- Lower joint of a drop-out fuse holder: hangs in a hinge, lets the tube fold when the link melts, and carries 200 A. Datum: the pivot; x toward the cap, z toward the tube.
- Hinge: open pockets 14.3 mm wide, in cheeks 58 mm apart inside and 66 outside. Shoulders 18.5 mm from the pivot must keep the part in near closing, and let it lift out at 130°.
- Two contact fingers press with 35 N each, 17.5 mm from the pivot, until the cap has left its contact.
- Tube: lugs 17.2 mm apart on a 6 mm pin at x 37.5, z 15. Its heel rests at z 10; it must fold at least 33°.
- Release lever: 23.4 mm wide, on a 5 mm pin through the pivot; stops at x 9.
- Clamps the link's tail, up to 6.5 mm.
- Hook-stick eye: at least 26 mm.
- Load: 366 N at the pivot.
- Outdoors; 20,000 a year.

Pivot, toggle, current path and lifting eye meet here, so I cast them as one brass piece. At 20,000 a year a gravity die pays, and only fits, seats and holes are machined.

Stubs of 13.9 mm turn in the pockets and reach 68 mm overall, just past the cheeks. Between them lie two cams of 17.5 mm radius, concentric with the pivot, so finger pressure stays even as the holder starts to open. They pass 1 mm under the shoulders, which hold the stubs in. Elsewhere the hub's radius is only 8 mm, and the open holder lifts out.

A 24 mm slot parts the cams and takes the release lever; its end face is the lever's stop. The toggle eye is 16 mm thick, 0.6 mm free on each side in the lugs.

The tail is clamped by an M8 bolt on a 22 mm seat, which leaves 7 mm beside the bolt. Cams and seat are silvered, since current crosses there. A band 16 mm wide forms the stick's eye, where a 28 mm circle fits, and the tube can fold 74° before meeting it.

The part in build123d (millimetres):

```python
"""Trunnion."""

from math import asin, cos, degrees, radians, sin
from build123d import *

DRAFT = 1.5
STANDING, HANGING = (Align.CENTER, Align.CENTER, Align.MIN), (Align.CENTER, Align.CENTER, Align.MAX)
HINGE_HALF = 33
HINGE_GAP = 58
TRUNNION_W, TRUNNION_TOP, HEEL_SEAT, ANVIL_X, SLOT_W = 16, 16, 10, 9, 24
STUB_D, STUB_HALF, CAM_HALF, CAM_CHAMFER = 13.9, HINGE_HALF + 1, HINGE_GAP / 2 - 0.75, 1
HUB_R, CAM_R, CAM_NOSE, CAM_FROM = 8, 17.5, 3, -120  # the greased lobes wipe the lower contact until the cap is clear of the upper one
TOGGLE, EYE_R, TOGGLE_PIN, FLIPPER_PIN = (37.5, 15), 7.5, 6, 5
PIN_PLAY = 0.1
SEAT, SEAT_ANGLE, SEAT_DEPTH, CABLE_BOLT = (15, -33), 36, 24, 8  # boss of the M8 cable bolt
SEAT_D, SEAT_RIM, SEAT_CONE = 22, 3, 5  # its face carries the whole turn of the link's tail
BAND = [(29, -33, 5), (41, -32, 12), (52.5, -17, 30), (55.5, 3, 14), (43, TRUNNION_TOP, 0), (29, TRUNNION_TOP, 2), (23.5, HEEL_SEAT, 2)]
BAND_EYE = [(18, -16, 8), (38.5, -30.5, 9), (49, -16, 25), (52, 7, 12), (20, 6, 10)]  # for the hook stick


def run(start, *legs):
    """Corners of a path: each leg is a length and a heading."""
    points = [start]
    for length, heading in legs:
        points.append((points[-1][0] + length * cos(radians(heading)), points[-1][1] + length * sin(radians(heading))))
    return points


def rounded(corners):
    """A face through corners (x, y, radius)."""
    with BuildSketch(mode=Mode.PRIVATE) as face:
        with BuildLine():
            Polyline([c[:2] for c in corners], close=True)
        make_face()
        for x, y, radius in corners:
            if radius:
                fillet(face.vertices().sort_by_distance((x, y, 0))[0], radius)
    return face.sketch


def cam_outline():
    """A hub with the lobe that wipes onto a finger of the lower contact."""
    with BuildSketch(mode=Mode.PRIVATE) as cam:
        with BuildLine():
            lobe = CenterArc((0, 0), CAM_R, CAM_FROM, degrees(asin(HUB_R / CAM_R)) - CAM_FROM)
            hub = CenterArc((0, 0), HUB_R, 90, 270 + CAM_FROM)
            Line(lobe @ 1, hub @ 0)
            Line(hub @ 1, lobe @ 0)
        make_face()
        fillet(cam.vertices().sort_by_distance(hub @ 1)[0], 5)
        fillet(cam.vertices().sort_by_distance((0, 0, 0))[-2:], CAM_NOSE)
    return cam.sketch


CABLE_SEAT = Pos(SEAT[0], 0, SEAT[1]) * Rot(0, -90 - SEAT_ANGLE, 0)


def trunnion_body():
    """Lifting band, toggle eye and the boss of the cable bolt."""
    low, high = (run(SEAT, (along, SEAT_ANGLE + 90))[1] for along in (-8, 12))
    with BuildPart() as body:
        with BuildSketch(Plane.XZ):
            add(rounded([(*high, 1), (*low, 1), *BAND, (high[0], HEEL_SEAT, 1)]))
        extrude(amount=TRUNNION_W / 2, both=True, taper=DRAFT)
        with BuildSketch(Plane.XZ), Locations(TOGGLE):
            Circle(EYE_R)
        extrude(amount=TRUNNION_W / 2, both=True, taper=DRAFT)
        with Locations(CABLE_SEAT * Pos(0, 0, -SEAT_RIM)):
            Cylinder(SEAT_D / 2, SEAT_RIM, align=STANDING)
            Cone(SEAT_D / 2 - SEAT_CONE, SEAT_D / 2, SEAT_CONE, align=HANGING)
        for side in (1, -1):
            with BuildSketch(Plane.XZ.offset(side * TRUNNION_W / 2)):
                add(rounded(BAND_EYE))
            extrude(amount=-side * TRUNNION_W / 2, taper=DRAFT, mode=Mode.SUBTRACT)
    return body.part


with BuildPart() as trunnion:
    Cylinder(CAM_R, 2 * CAM_HALF, rotation=(90, 0, 0))
    chamfer(trunnion.edges().filter_by(GeomType.CIRCLE), CAM_CHAMFER)
    with BuildSketch(Plane.XZ):
        add(cam_outline())
    extrude(amount=CAM_HALF, both=True, mode=Mode.INTERSECT)
    add(trunnion_body())
    Cylinder(STUB_D / 2, 2 * STUB_HALF, rotation=(90, 0, 0))
    with Locations((ANVIL_X, 0, 0)):
        Box(2 * CAM_R, SLOT_W, 4 * CAM_R, align=(Align.MAX, Align.CENTER, Align.CENTER), mode=Mode.SUBTRACT)
    with BuildSketch(Plane.XZ):
        Circle((FLIPPER_PIN + PIN_PLAY) / 2)
        with Locations(TOGGLE):
            Circle((TOGGLE_PIN + PIN_PLAY) / 2)
    extrude(amount=STUB_HALF, both=True, mode=Mode.SUBTRACT)
    with Locations(CABLE_SEAT):
        Hole(CABLE_BOLT / 2, SEAT_DEPTH)

result = trunnion.part
```
